A drone's status light must show at its nose, but the three coloured diodes that make it sit flat on a circuit board inside and shine upward.

Requirements, in mm, with heights above the board's top face and y measured aft:
- Diodes in a row across the body, 1.1 apart, at y -34.35. Keep 0.9 above the board free for them.
- Exit: a slot in the nose wall, 1.2 wide and 2.8 high, from height 5.2 to 8.0, centred over the middle diode. The wall's outer face there is at y -37.6, its inner face at y -36.4.
- All three colours must reach the slot.
- A rib beside a camera stands 1.9 to one side of the middle diode, from 1.9 above the board upward.
- A cover's tab stands behind, at y -33.25.
- It drops in from above and moves forward into the slot. No glue.
- 500,000 a year.

The light has to climb about 6 mm and then turn forward. One clear piece can do both: an upright leg with a 45 degree face at its top. Polycarbonate reflects all light that meets its inner surface at more than about 39 degrees, so that face needs no mirror coating.

The leg is 1.8 mm deep. Its foot spreads from 1.24 to 3.3 mm wide, over all three diodes, and still clears the rib by 0.7 mm.

The front end fills the slot flush with the nose. It is 1.24 mm thick in a 1.2 mm slot, a light push fit, and a shoulder behind the wall stops it going too far. Its back ends 0.2 mm in front of the tab, which keeps it from working out.

It is injection moulded lying flat, with the gate at the back of the leg, away from the faces that pass the light.

CAD program (build123d, mm):

```python
"""Light guide."""

from functools import cache
from build123d import *

LAMP_Z = 20.2
LAMP_W = 1.2
LAMP_H = 2.8
BELLY = [(12.8, 15.87, -37.2, 28.65), (11.8, 15.75, -36.85, 28.5), (10.8, 15.4, -35.9, 28.1), (9.4, 14.7, -33.5, 27.0), (7.8, 13.5, -29.6, 24.6)]
BELLY_TOP = BELLY[0][0]
BOSS_Z = BELLY_TOP
BOARD_Z, BOARD_T = BOSS_Z, 0.8
BOARD_TOP = BOARD_Z + BOARD_T
LAMP_Y = -34.35
LAMP_PITCH = 1.1


@cache
def make_light_guide():
    """It takes the lamp's light up from the board and turns it forward at a 45 degree face. x runs aft and is the brief's y; y runs up, with the board's top face at 13.6; z runs across from the middle diode."""
    face, shoulder, low, high, leg, foot = -37.6, -36.3, LAMP_Z - LAMP_H / 2, LAMP_Z + LAMP_H / 2, 0.9, BOARD_TOP + 0.9
    with BuildPart() as guide:
        with BuildSketch():
            Polygon((face, low), (shoulder, low), (shoulder, low - 1), (LAMP_Y - leg, low - 1.8), (LAMP_Y - leg, foot), (LAMP_Y + leg, foot),
                    (LAMP_Y + leg, high - 2 * leg), (LAMP_Y - leg, high), (face, high), align=None)
        extrude(amount=LAMP_W / 2 + 0.02, both=True)
        with BuildSketch(Plane.YZ.offset(LAMP_Y)):  # its foot spreads over all three diodes
            Polygon((foot, -1.5 * LAMP_PITCH), (foot + 2.5, -LAMP_W / 2), (foot + 2.5, LAMP_W / 2), (foot, 1.5 * LAMP_PITCH), align=None)
        extrude(amount=leg, both=True)
    return guide.part


result = make_light_guide()
```
